We need the front end of a robot's forearm: it holds the bending wrist and its two motors. Origin: centre of the forearm's end face; x across, y ahead, z up.

- Forearm: 214 × 124; M6 at x ±84, z ±13 and ±38; 6 mm pins at x ±84.
- Wrist axis: along x at y = 430. Right, gear body 86, seated at x = 66, eight M5 on 96. Left, bearing 72 × 9 ending at x = −66, shaft seal 72 × 8 inward of it, retainer with four M4 on 86.
- Wrist zero: a 4 mm gauge goes through the left cheek into the wrist at y = 469, z = 18.2; a plug M5 shuts the hole.
- Wrist: 93 wide; its tool joint swings on radius 129.
- Motors: 60 square, 118 long, across at y = 230 (from x = 66) and y = 105 (from x = −66); plate screws M5, 60 × 80.
- Side covers: at x ±66; M4 at y 38, 167, 292, 375, z ±52.5.
- Cable frames: M4 on the rear face, x ±62, z ±25.
- Conduit: M4 on top, x −25, y 105 and 169; below, x −20, y 270.

Load at the wrist: 250 N at rest. Sixty yearly.

The piece is mostly room: a bay for two motors and a gap for the wrist. I cast it in A356 in sand, with one core for each, since sixty a year won't repay a die. Both wrist bores are finished in one set-up, because gear and bearing share an axis.

The cheeks run from x = 48 to 66 on each side. Their gap of 96 mm leaves 1.5 mm beside the wrist, and its depth of 135 mm leaves 6 mm before the swinging tool joint. A 10 mm wall parts the gap from the bay.

The bay is 108 × 106 mm inside, with a window of 242 × 68 on each side through which the motors enter. The windows leave mainly the 9 mm top and bottom walls to carry the load past them: 125 N × 121 mm = 15 N m each. On a section 132 × 9 mm that is 8.5 MPa at rest, which leaves ample room for acceleration. The rear flange is 20 mm thick.

The model, in FreeCAD:

```python
"""Fork. Here y counts from the elbow axis J3: the forearm's end face lies at y = 420, and the wrist axis at y = 850."""

import math
import FreeCAD as App
import Part
from FreeCAD import Vector

FOREARM = 850  # J3 to the wrist centre, along the forearm
DRAFT = math.tan(math.radians(1.5))
PITCH = {3: 0.5, 4: 0.7, 5: 0.8, 6: 1, 8: 1.25, 10: 1.5, 12: 1.75, 16: 2}
CLEAR = {3: 3.4, 4: 4.5, 5: 5.5, 6: 6.6, 8: 9, 10: 11, 12: 13.5}  # ISO 273, medium
LEAD = 0.5  # lead-in of bores and spigots
WRIST_BEARING_OUTSIDE = 72
ZERO_KEY = 4  # the gauge that is laid in an axis's two slots, or put through its two holes, to find its zero
J5_WAVE_CIRCLE, J5_WAVE_BODY = 96, 86  # unit, size 25
FORK_JOINT = 420
FORK_FLANGE = 20
FORK_WIDE, FORK_HIGH, FORK_RADIUS = 107, 62, 18
CHEEK, CHEEK_IN, THROAT = 66, 48, 135  # the throat clears the flange and the rotary union
BELT_PITCH = 5
PULLEY_TEETH = 20
J5_BELT = 500
J6_BELT = 750
J5_SPAN, J6_SPAN = ((belt - PULLEY_TEETH * BELT_PITCH) / 2 for belt in (J5_BELT, J6_BELT))
WAYS = {"+X": ((1, 0, 0), (0, 1, 0)), "-X": ((-1, 0, 0), (0, -1, 0)), "-Y": ((0, -1, 0), (1, 0, 0))}
CENTRE = [(0, 0)]


def plane(origin, x_dir, z_dir):
    x_dir, z_dir = Vector(*x_dir), Vector(*z_dir)
    return App.Placement(Vector(*origin), App.Rotation(x_dir, z_dir.cross(x_dir), z_dir, "ZXY"))


def facing(way, x=0, y=0, z=0):
    """The plane through x, y, z that looks that way."""
    return plane((x, y, z), WAYS[way][1], WAYS[way][0])


def polar(radius, angle):
    return radius * math.cos(math.radians(angle)), radius * math.sin(math.radians(angle))


def on_circle(d, count, start=0):
    return [polar(d / 2, start + 360 * k / count) for k in range(count)]


def corners(wide, high, x=0, y=0):
    return [(x + i * wide / 2, y + j * high / 2) for i, j in ((1, 1), (-1, 1), (-1, -1), (1, -1))]


def drill(body, patterns):
    """Cuts these holes into the body."""
    tools = []
    for face, spots, d, depth, kind in patterns:
        r = d / 2
        hole = Part.makeCylinder(r, depth, Vector(0, 0, -depth))
        if kind == "seat":
            hole = hole.fuse(Part.makeCone(r, r + LEAD, LEAD, Vector(0, 0, -LEAD)))
        if kind == "tapped":
            core, deep = r - PITCH[d] / 2, depth + 2 * PITCH[d]
            hole = hole.fuse(Part.makeCylinder(core, deep, Vector(0, 0, -deep)))
        for x, y in spots:
            spot = face * App.Placement(Vector(x, y, 0), App.Rotation())
            tools.append(hole.transformed(spot.toMatrix()))
    return body.cut(tools)


def outline(points, y):
    """A face through (x, z), at this y."""
    points = [Vector(x, y, z) for x, z in points]
    return Part.Face(Part.makePolygon(points + points[:1]))


FORK_SPOTS = corners(168, 26) + corners(168, 76)
FORK_DOWELS = [(-84, 0), (84, 0)]
RETAINER_CIRCLE, J5_ZERO = 86, 65  # the gauge goes through retainer and cheek into the wrist, at this angle of that circle
J5_ZERO_SPOT = [polar(RETAINER_CIRCLE / 2, 90 + J5_ZERO)]
MOTOR_BAYS = {"+X": FOREARM - J5_SPAN, "-X": FOREARM - J6_SPAN}
COVER_SPOTS = [(y, z) for y in (458, 587, 712, 795) for z in (-52.5, 52.5)]
PLATE_SPOTS = corners(60, 80)
FRAME_SPOTS = corners(124, 50)
FORK_TOP, SPACER_FOOT = plane((0, 557, FORK_HIGH), (0, 1, 0), (-DRAFT, 0, 1)), 64
FORK_UNDER = plane((0, 690, -FORK_HIGH), (-1, 0, DRAFT), (-DRAFT, 0, -1))
# face, spots, diameter, depth, kind
FORK_HOLES = {
    "forearm": (facing("-Y", y=FORK_JOINT), FORK_SPOTS, CLEAR[6], FORK_FLANGE, "through"),
    "dowels": (facing("-Y", y=FORK_JOINT), FORK_DOWELS, 6, 9, "reamed"),
    "J5 seat": (facing("+X", CHEEK, FOREARM), CENTRE, J5_WAVE_BODY, CHEEK - CHEEK_IN, "seat"),
    "bearing": (facing("-X", -CHEEK, FOREARM), CENTRE, WRIST_BEARING_OUTSIDE, CHEEK - CHEEK_IN, "seat"),
    "J5 unit": (facing("+X", CHEEK, FOREARM), on_circle(J5_WAVE_CIRCLE, 8, 22.5), 5, CHEEK - CHEEK_IN, "tapped through"),
    "retainer": (facing("-X", -CHEEK, FOREARM), on_circle(RETAINER_CIRCLE, 4, 45), 4, 10, "tapped"),
    "zero": (facing("-X", -CHEEK, FOREARM), J5_ZERO_SPOT, ZERO_KEY, CHEEK - CHEEK_IN + 1, "reamed"),
    "zero plug": (facing("-X", -CHEEK, FOREARM), J5_ZERO_SPOT, 5, 6, "tapped"),
    "frames": (facing("-Y", y=FORK_JOINT), FRAME_SPOTS, 4, 8, "tapped"),
    "J5 plate": (facing("+X", CHEEK, MOTOR_BAYS["+X"]), PLATE_SPOTS, 5, 12, "tapped through"),
    "J6 plate": (facing("-X", -CHEEK, MOTOR_BAYS["-X"]), PLATE_SPOTS, 5, 12, "tapped through"),
    "clamp": (FORK_TOP, [(x * SPACER_FOOT / 2, 25) for x in (-1, 1)], 4, 9, "tapped through"),
    "clip": (FORK_UNDER, [(20, 0)], 4, 9, "tapped through"),
    "right cover": (facing("+X", CHEEK), COVER_SPOTS, 4, 8, "tapped"),
    "left cover": (facing("-X", -CHEEK), [(-y, z) for y, z in COVER_SPOTS], 4, 8, "tapped")}


def fork_room():
    """The bay of the two wrist motors, with a window to each side."""
    start, end = FORK_JOINT - 40, FOREARM - THROAT - 10
    wide = 2 * CHEEK - 24
    room = Part.makeBox(wide, end - start, 106, Vector(-wide / 2, start, -53))
    room = room.makeFillet(9, room.Edges)
    reach = CHEEK + 30
    window = Part.makeBox(2 * reach, 242, 68, Vector(-reach, 580 - 121, -34))
    window = window.makeFillet(8, [e for e in window.Edges if e.BoundBox.XLength > 1])
    return room.fuse(window).removeSplitter()


def fork_body():
    """The skin less the side covers."""
    step = FORK_JOINT + FORK_FLANGE
    side = FORK_HIGH - DRAFT * FORK_WIDE
    section = [(0, -FORK_HIGH), (FORK_WIDE, -side), (FORK_WIDE, side),
               (0, FORK_HIGH), (-FORK_WIDE, side), (-FORK_WIDE, -side)]
    body = outline(section, FORK_JOINT).extrude(Vector(0, FOREARM - FORK_JOINT, 0))
    body = body.makeFillet(FORK_RADIUS, [e for e in body.Edges if e.BoundBox.YLength > 1
                                         and abs(abs(e.CenterOfMass.x) - FORK_WIDE) < 0.01])
    for x in (-110, CHEEK):
        body = body.cut(Part.makeBox(110 - CHEEK, FOREARM + 70 - step, 140, Vector(x, step, -70)))

    # the half barrel that closes the cheeks around the wrist axis
    side = FORK_HIGH - DRAFT * CHEEK
    half = [(CHEEK, 0), (CHEEK, side), (0, FORK_HIGH), (-CHEEK, side), (-CHEEK, 0)]
    end = outline(half, FOREARM).revolve(Vector(0, FOREARM, 0), Vector(-1, 0, 0), 180)
    return body.fuse(end).removeSplitter()


def fork_throat():
    """The gap for the wrist."""
    throat = Part.makeBox(2 * CHEEK_IN, 2 * THROAT, 180, Vector(-CHEEK_IN, FOREARM - THROAT, -90))
    return throat.makeFillet(11, [e for e in throat.Edges if e.BoundBox.ZLength > 1])


fork = fork_body().cut(fork_throat()).cut(fork_room())
fork = drill(fork, FORK_HOLES.values())

result = fork.removeSplitter()
Part.show(result)
```
